Inside a robot's wrist, a mitre gear drives a small strain wave reducer that turns the tool. One short shaft joins them. Levels count along the tool axis from the wrist centre, where a second shaft crosses and ends 9 mm off.
- Mitre gear: 8 mm bore, hub to 20, M3 set screw at 16. A loose collar, 8.2 mm bore, fills 20 to 24 and sets the backlash.
- Two 17x26x5 bearings side by side at 24 to 34. A circlip of 22.4 mm inside diameter holds their outer rings at 34.
- Wave generator: 8 H6 bore with a flat 3.5 mm from the centre, at 38.5 to 44.5, held by a washer and an M3 screw. It is rigid, so the shaft must centre it.
- Torque 0.5 N m at peak, speed 6,000 rpm, in grease.
- Make 1,200 a year.

Good running at 6,000 rpm depends on the seats being true to each other, so the shaft is turned from C45 and its seats are ground.

The middle is a 17 mm journal. It starts at 24.3, 0.3 mm inside the first bearing, so the collar presses on the ring and not on the shaft. On the other side a 19.5 mm shoulder stops the rings, and still passes inside the circlip with 1.4 mm to spare.

Both ends are 8 mm. The mitre end starts 9 mm from the centre, clear of the crossing shaft, and has a flat for the set screw. The reducer end is ground to 8.004 mm, since any play there would let the rigid generator run out. A flat drives it. This end stops at 44.3, 0.2 mm inside the generator's face, so the washer clamps the generator. An M3 thread, 6 mm deep, takes its screw.

A grinding wheel cannot reach into a sharp corner, and what it left there would hold the bearing and the generator off the 19.5 mm shoulder. So each ground seat has a relief groove at the shoulder, 1 mm wide and 0.2 mm deep, and both sit flat. The second bearing keeps 4 mm of journal under its 5 mm width, and the generator 4.4 mm of full seat.

The part in OpenSCAD (millimetres):

```openscad
// T shaft.

$fn = 96;
eps = 0.01;

SLIP = 0.04;
LEAD_IN = 0.4;
WAVE_FIT = 0.004;  // k5, ground with the bearing seat: it centres the rigid wave generator by its H6 bore
SMALL_FLAT = 3.5;

// Turned steps: diameter, from z, to z
T_CLIP = 34;
MITRE_END = [8 - SLIP, 9, 24.3];
MITRE_FLAT_TOP = 19;
T_WAVE_SEAT = [8 + WAVE_FIT, 38.5, 44.3];
T_JOURNAL = [17, MITRE_END[2], T_CLIP];
T_COLLAR = [19.5, T_CLIP, T_WAVE_SEAT[1]];

// M3 tapped hole in the wave generator's end
TAP_D = 3;
TAP_DEPTH = 6;
TAP_PITCH = 0.5;

// The grinding wheel runs out in a groove at the shoulder end of each ground seat
RELIEF_WIDTH = 1;
RELIEF_DEPTH = 0.2;

module turned() {
    mitre_r = MITRE_END[0] / 2;
    journal_r = T_JOURNAL[0] / 2;
    collar_r = T_COLLAR[0] / 2;
    wave_r = T_WAVE_SEAT[0] / 2;
    shoulder = LEAD_IN / 2;  // stays small and leaves the bearing its face

    rotate_extrude()
        polygon([
            [0, MITRE_END[1]],
            [mitre_r - LEAD_IN, MITRE_END[1]],
            [mitre_r, MITRE_END[1] + LEAD_IN],
            [mitre_r, MITRE_END[2]],
            [journal_r - LEAD_IN, T_JOURNAL[1]],
            [journal_r, T_JOURNAL[1] + LEAD_IN],
            [journal_r, T_CLIP - RELIEF_WIDTH],
            [journal_r - RELIEF_DEPTH, T_CLIP - RELIEF_WIDTH],
            [journal_r - RELIEF_DEPTH, T_CLIP],
            [collar_r - shoulder, T_CLIP],
            [collar_r, T_CLIP + shoulder],
            [collar_r, T_COLLAR[2] - LEAD_IN],
            [collar_r - LEAD_IN, T_COLLAR[2]],
            [wave_r - RELIEF_DEPTH, T_WAVE_SEAT[1]],
            [wave_r - RELIEF_DEPTH, T_WAVE_SEAT[1] + RELIEF_WIDTH],
            [wave_r, T_WAVE_SEAT[1] + RELIEF_WIDTH],
            [wave_r, T_WAVE_SEAT[2] - LEAD_IN],
            [wave_r - LEAD_IN, T_WAVE_SEAT[2]],
            [0, T_WAVE_SEAT[2]]
        ]);
}

// Faces +x
module flat(height, z0, z1) {
    translate([height, -height, z0])
        cube([height, 2 * height, z1 - z0]);
}

module sink(d, depth, z) {
    translate([0, 0, z - depth])
        cylinder(d = d, h = depth + eps);
}

difference() {
    turned();
    flat(SMALL_FLAT, MITRE_END[1] - eps, MITRE_FLAT_TOP);
    flat(SMALL_FLAT, T_WAVE_SEAT[1], T_WAVE_SEAT[2] + eps);
    sink(TAP_D, TAP_DEPTH, T_WAVE_SEAT[2]);
    // The drilling that goes before the tap
    sink(TAP_D - TAP_PITCH, TAP_DEPTH + 3 * TAP_PITCH, T_WAVE_SEAT[2]);
}
```
